A plastic front cover on a warehouse robot needs a fixing point high on each side, well ahead of the steel wall that supports it. Take the wall's front face as y = 0 and the robot's centre as x = 0. The M5 screw meets the back of the cover at x = 293, 137 in front of the wall, where the cover's surface faces 20.3 degrees outward from straight ahead. The screw goes in from the front, with no access behind for a spanner. Someone leaning on the cover may put 100 N downward on this point. The bracket is welded to the wall, and 600 are needed a year.

The job is to hold one thread 137 mm out from a wall, square to a slanted surface. A strip of 5 mm S235, laser cut and bent once, does it. The long leg runs straight out from the wall. The short leg is turned to lie along the back of the cover, so the screw's head pulls down flat.

The strip is 20 wide and stands on edge, which makes it stiff against a hand on the cover: 100 N at 137 mm over 333 mm³ is 41 MPa. Laid flat, the same strip would see four times that. The M5 thread is cut straight into the 5 mm sheet, so no nut is needed. It sits 22 from the bend's corner, clear of the 5 mm inside radius.

CAD program (build123d, mm):

```python
"""Band arm. Reaches from the steel wall to the screw at the back of the cover.

The wall's front face lies at y = 246 here, with y rearward; x = 0 is the robot's centre, and z = 0 the screw's height.
"""

import math
from build123d import *

OUTER_Y = 252
PANEL_X = 403
WALL_T = 6
WALL_Y = OUTER_Y - WALL_T
SKIN = 3
DRAFT = 3
BOND = 0.2
NECK_PLAN = (53, 847, 95, PANEL_X)
BAND_SCREW_X = 294
BAND_SCREW_Z = 1193
TAPPED_T = 5
UP = (0, 0, 1)
LEFT = (1, 0, 0)
STANDING = (Align.CENTER, Align.CENTER, Align.MIN)


def sin(angle):
    return math.sin(math.radians(angle))


def cos(angle):
    return math.cos(math.radians(angle))


def on(point, way):
    """A place at a point with its z along a way, and its x level."""
    way = Vector(way).normalized()
    level = Vector(UP).cross(way)
    return Plane(origin=point, x_dir=level if level.length > 1e-6 else LEFT, z_dir=way).location


def boss(d, points, way, long, mode=Mode.ADD):
    with Locations(*[on(p, way) for p in points]):
        Cylinder(d / 2, long, align=STANDING, mode=mode)


def holes(d, points, way, deep):
    boss(d, points, way, deep, Mode.SUBTRACT)


def outline(points, plane=Plane.XY):
    """A sketch through corners (u, v) or (u, v, radius)."""
    with BuildSketch(plane) as sketch:
        corners = [p[:2] for p in points]
        turning = sum(a[0] * b[1] - a[1] * b[0] for a, b in zip(corners, corners[1:] + corners[:1]))
        Polygon(*(corners if turning > 0 else corners[::-1]), align=None)
        for u, v, radius in (p for p in points if len(p) > 2):
            fillet(sketch.vertices().sort_by_distance((u, v, 0))[0], radius)
    return sketch.sketch


def beside(path, gap):
    """A path moved to its left."""
    points = [Vector(p) for p in path]
    lefts = [Vector(UP).cross(b - a).normalized() for a, b in zip(points, points[1:])]
    pairs = zip([lefts[0], *lefts], [*lefts, lefts[-1]])
    return [tuple(p + (a + b) * (gap / (1 + a.dot(b))))[:2] for p, (a, b) in zip(points, pairs)]


def bent(path, t, r, plane=Plane.XY):
    """Section of a sheet t thick that lies left of a path, with inside radii r."""
    radii = r if isinstance(r, list) else [r] * (len(path) - 2)
    left = [(Vector(b) - Vector(a)).cross(Vector(c) - Vector(b)).Z > 0 for a, b, c in zip(path, path[1:], path[2:])]
    far = beside(path, t)
    near_side = [path[0], *[(*p, k + t * turn) for p, k, turn in zip(path[1:], radii, left)], path[-1]]
    far_side = [far[0], *[(*p, k + t * (not turn)) for p, k, turn in zip(far[1:], radii, left)], far[-1]]
    return outline(near_side + far_side[::-1], plane)


def plan_turn(plan):
    """The heading at which a plan's crown runs into its corner."""
    front, crown, corner, half = plan
    return math.degrees(math.asin((half * cos(DRAFT) + (front + crown - OUTER_Y) * sin(DRAFT) - corner) / (crown - corner))) - DRAFT


def plan_point(plan, heading, inset=0):
    """The point of a plan where it faces so many degrees from straight ahead."""
    front, crown, corner, _ = plan
    turn, radius = min(heading, plan_turn(plan)), corner - inset
    return (crown - corner) * sin(turn) + radius * sin(heading), front + crown - (crown - corner) * cos(turn) - radius * cos(heading)


def plan_heading(plan, x):
    return math.degrees(math.asin(x / plan[1]))


def band_seat(side, inset=0):
    heading = plan_heading(NECK_PLAN, BAND_SCREW_X)
    x, y = plan_point(NECK_PLAN, heading, inset)
    return on((side * x, y, BAND_SCREW_Z), (side * sin(heading), -cos(heading), 0))


seat, heading = band_seat(1, SKIN + BOND).position, plan_heading(NECK_PLAN, BAND_SCREW_X)
along = lambda s: (seat.X + s * cos(heading), seat.Y + s * sin(heading))
with BuildPart() as arm:
    extrude(bent([(along(-22)[0], WALL_Y), along(-22), along(12)], TAPPED_T, TAPPED_T), 10, both=True)
    holes(5, [(seat.X, seat.Y, 0)], (-sin(heading), cos(heading), 0), TAPPED_T)

result = arm.part
```
